Two cross ties hold the beams of a bridge at the right distance. This is the plate on each end of a tie, by which it is bolted to the beam.
- The tie is a tube 80 wide and 140 high, fixed to the plate's middle.
- The beam has a pad, 100 wide and 240 high, with four tapped M16 holes at 52 across and 190 up.
- A shim of about 2 mm goes between plate and pad. The bolts are 30 mm long and need 16 mm of thread in the pad.
- The bolt heads are 24 mm across flats and are turned with an open spanner.
- The carriage tries to twist the beam: up to 0.8 kN m about its length.
- Needed: 120 a year.

The bolt length fixes the thickness. 30 mm less 16 of thread and 2 of shim leaves 12, so I check whether 12 mm of S235 carries the twist. Bolt rows 190 apart share 0.8 kN m as 4.2 kN a row. Each row lies 25 mm beyond the tube, so the plate sees 4,200 x 25 / (100 x 12² / 6) = 44 MPa. That will do.

The outline copies the pad, 100 x 240 with 10 mm corners, so the edges line up and the shim can be cut to the same shape. The holes are 17.5 mm, which leaves 15 mm of metal to the edges and some play for lining up the tie. The heads clear the tube by about 11 mm, enough for the weld and a spanner. Outline and holes come off the laser in one cut.

The model, in build123d:

```python
"""Tie flange."""

from build123d import *

SIDES = (-1, 1)


def grid(dx, dy, x=0, y=0):
    return [(x + i * dx / 2, y + j * dy / 2) for i in SIDES for j in SIDES]


CLEAR = {5: 5.5, 6: 6.6, 8: 9, 10: 11, 12: 13.5, 16: 17.5, 20: 22}
TIE_FLANGE_T = 12
TIE_PLATE = (100, 240)
TIE_BOLTS = grid(52, 190)
t = TIE_FLANGE_T

with BuildPart() as plate:
    with BuildSketch():
        RectangleRounded(*TIE_PLATE, 10)
        with Locations(*TIE_BOLTS):
            Circle(CLEAR[16] / 2, mode=Mode.SUBTRACT)
    extrude(amount=t)

result = plate.part
```
